The lower end of a robot's hollow link has a service hatch. Through it the fitter reaches ten large screws, a cable clamp and an earth screw; after that it stays shut for months. Design its lid.

The hatch is an oval hole, 128 × 145 mm, in a flat, machined aluminium face. Measured from the hole's centre, six M4 threads lie on an 81 mm radius, 60° apart, the first on the short axis. On the link's rear side, midway between two threads, the face ends about 83 mm from that centre. The lid must keep out dust and splashes with liquid sealant on the face. It carries nothing but its own weight and the odd knock, and it swings with the link at up to 210°/s. Nothing outside limits its height. It is in plain view on the machine's side and must match the painted castings round it. We build 2,000 machines a year, with one lid each.

A light lid with no real load, needed 2,000 times a year, suits an injection moulding. PC-ABS stands up to knocks and takes paint.

The flange is Ø176 and 3 mm thick. Its rim reaches 15 to 24 mm past the hole's edge, but its flat underside starts only at Ø145, where the dome ends. That leaves a band for sealant nearly 16 mm wide, on both sides of the screws. On the link's rear side the rim overhangs the face by about 5 mm, and the band is still about 10 mm wide there. Six 4.5 mm holes match the threads.

A flat disc of this size would drum and bow between its screws, so the middle is a dome, Ø142 at its foot and 26 mm high. The wall stays near 3 mm throughout, so that it cools evenly and doesn't sink. The sides lean 25°, far more than the mould needs to let go, and a 12 mm radius leads into the flat crown. Between the fillet at the dome's foot and the 7 mm screw heads about 5 mm remain. The gate is on the flange's edge, away from the visible dome.

The model, in build123d:

```python
"""Shoulder cover."""

import math
from types import SimpleNamespace as Sizes
from build123d import *

CLEAR = {3: 3.4, 4: 4.5, 5: 5.5, 6: 6.6, 8: 9, 10: 11, 12: 13.5}  # ISO 273, medium
LOW_HATCH = Sizes(z=0, y=154, lean=-28, opening=64, d=176, dome=142, high=26, up=0, screw_r=81, screws=range(0, 360, 60))
COVER = Sizes(wall=3, lean=25, edge=12)
MIDDLE = [(0, 0)]


def polar(r, angle):
    return r * math.cos(math.radians(angle)), r * math.sin(math.radians(angle))


def corner_arcs(corners):
    """Each corner as (start, middle, end, centre); a sharp one has no centre."""
    arcs = []
    for before, here, after in zip(corners[-1:] + corners[:-1], corners, corners[1:] + corners[:1]):
        p, r = Vector(here[:2]), here[2] if len(here) > 2 else 0
        if not r:
            arcs.append((p, p, p, None))
            continue
        a, b = (Vector(before[:2]) - p).normalized(), (Vector(after[:2]) - p).normalized()
        half, inward = math.acos(a.dot(b)) / 2, (a + b).normalized()
        centre = p + inward * (r / math.sin(half))
        arcs.append((p + a * (r / math.tan(half)), centre - inward * r, p + b * (r / math.tan(half)), centre))
    return arcs


def sketch(plane, corners):
    arcs = corner_arcs(corners)
    with BuildSketch(plane) as drawn:
        with BuildLine():
            for (start, middle, end, centre), following in zip(arcs, arcs[1:] + arcs[:1]):
                if centre is not None:
                    ThreePointArc(start, middle, end)
                if (following[0] - end).length > 1e-6:
                    Line(end, following[0])
        make_face()
    return drawn.sketch


def revolved(profile, plane=Plane.XY, arc=360, mode=Mode.ADD):
    revolve(sketch(Plane(plane.origin, x_dir=plane.x_dir, z_dir=-plane.y_dir), profile), Axis(plane.origin, plane.z_dir), arc, mode=mode)


def disc(d, low, high, plane=Plane.XY, at=MIDDLE, hole=0, mode=Mode.ADD):
    with BuildSketch(plane.offset(low)) as drawn:
        with Locations(*at):
            Circle(d / 2)
            if hole:
                Circle(hole / 2, mode=Mode.SUBTRACT)
    extrude(drawn.sketch, amount=high - low, dir=plane.z_dir, mode=mode)


def cover_screws(hatch):
    return [polar(hatch.screw_r, angle) for angle in hatch.screws]


def cover_dome(hatch, inset=0):
    """Foot, shoulder and crown of a cover's dome, so far under its outside."""
    lean, high = math.radians(COVER.lean), hatch.high - inset
    foot = hatch.dome / 2 - inset * math.tan(math.pi / 4 - lean / 2)
    return [(foot, COVER.wall - inset, 2 + inset), (foot - (hatch.high - COVER.wall) * math.tan(lean), high, COVER.edge - inset), (0, high)]


def hatch_cover(hatch):
    revolved([(hatch.d / 2, 0), (hatch.d / 2, COVER.wall, 1), *cover_dome(hatch), *cover_dome(hatch, COVER.wall)[::-1]])
    disc(CLEAR[4], 0, COVER.wall, at=cover_screws(hatch), mode=Mode.SUBTRACT)


with BuildPart() as cover:
    hatch_cover(LOW_HATCH)

result = cover.part
```
